- Joins the reducer end and the motor end of a crane's rope hoist, and carries its hangers.
- Datum: the drum's axis and the reducer's joint face. Angles run anticlockwise from the right, seen from the motor.
- End flanges, 320 mm across, have inner faces at 25 and 530 mm and are welded on.
- Inside, a 234 mm drum turns, and a 284 mm guide ring travels along it without turning.
- The ring's arm reaches out between 161° and 250.5° and needs a free path along the drum. The rope leaves there too.
- Two hangers, 12 mm thick, stand on top with their inner faces 60 mm each side of the axis, and carry the hoist with 29.4 kN on its hook.
- A rope anchor at 115° to 156° pulls 7.35 kN down, 225 mm left of the axis; a return sheave at 309° to 339° pulls 14.7 kN down, 130 mm right of it. The rope on the drum pulls 7.35 kN down, 118 mm left, and reaches the casing through the flanges.
- One per crane, 80 a year.

The casing has to be a frame and leave a slot for its whole length. One sheet does both: 6 mm S355, cut to 505 mm long and about 729 mm round, then rolled to 320 mm outside diameter. It covers 266° and stops at 158° and 252°, so the guide's arm passes with at least 4 mm at each edge. No window has to be cut in a tube, and the outside matches the flanges for a plain weld all round.

The inner radius is 154 mm, which leaves 12 mm round the guide ring. Along the two hanger feet the hook's load averages 29.4 kN / (2 × 505 mm) = 29 N/mm. The ropes pull off centre, by 7.35 kN × (225 + 118) mm − 14.7 kN × 130 mm = 610 N m. Over the 132 mm between the hangers' middles that shifts 4.6 kN to the left foot, which takes 19.3 kN, or 38 N/mm. This load bends the wall between the flanges, which the load test has to prove. An open ring is weak in twist. It relies on the welded flanges to hold its ends round, so they go on before any bore is machined.

CAD program (build123d, mm):

```python
"""Lift casing."""

from build123d import *

LIFT_L = 550
CASING_R, CASING_T, WINDOW = 160, 6, (158, 252)
GEAR_FLANGE_T = 25
MOTOR_FLANGE_T = 20


def steps(start, *runs):
    """Corners (diameter, z) of a row of cylinders, each given as (diameter, z where it ends)."""
    ends = [start] + [z for _, z in runs]
    return [(d, z) for k, (d, _) in enumerate(runs) for z in ends[k:k + 2]]


def half_section(outside, inside=None, lead=0.5):
    """Sketch of a round piece from its outer and inner corners (diameter, z), with a lead-in chamfer on each square edge."""
    inside = inside or [(0, outside[0][1]), (0, outside[-1][1])]
    corners = [Vector(d / 2, z) for d, z in outside + inside[::-1]]
    corners = [p for p, q in zip(corners, corners[1:] + corners[:1]) if (p - q).length > 1e-6]
    points = []
    for a, p, b in zip(corners[-1:] + corners, corners, corners[1:] + corners[:1]):
        u, v = (p - a).normalized(), (b - p).normalized()
        square = u.cross(v).Z > 0.98 and p.X > 0 and min((p - a).length, (b - p).length) > 2.2 * lead > 0
        points += [p - u * lead, p + v * lead] if square else [p]
    with BuildSketch(Plane.XZ) as sketch:
        Polygon(*[(p.X, p.Y) for p in points], align=None)
    return sketch.sketch


length = LIFT_L

with BuildPart() as part:
    wall = half_section(steps(GEAR_FLANGE_T, (2 * CASING_R, length - MOTOR_FLANGE_T)),
                        steps(GEAR_FLANGE_T, (2 * (CASING_R - CASING_T), length - MOTOR_FLANGE_T)), 0)
    revolve(wall.rotate(Axis.Z, WINDOW[1]), Axis.Z, 360 - WINDOW[1] + WINDOW[0])

result = part.part
```
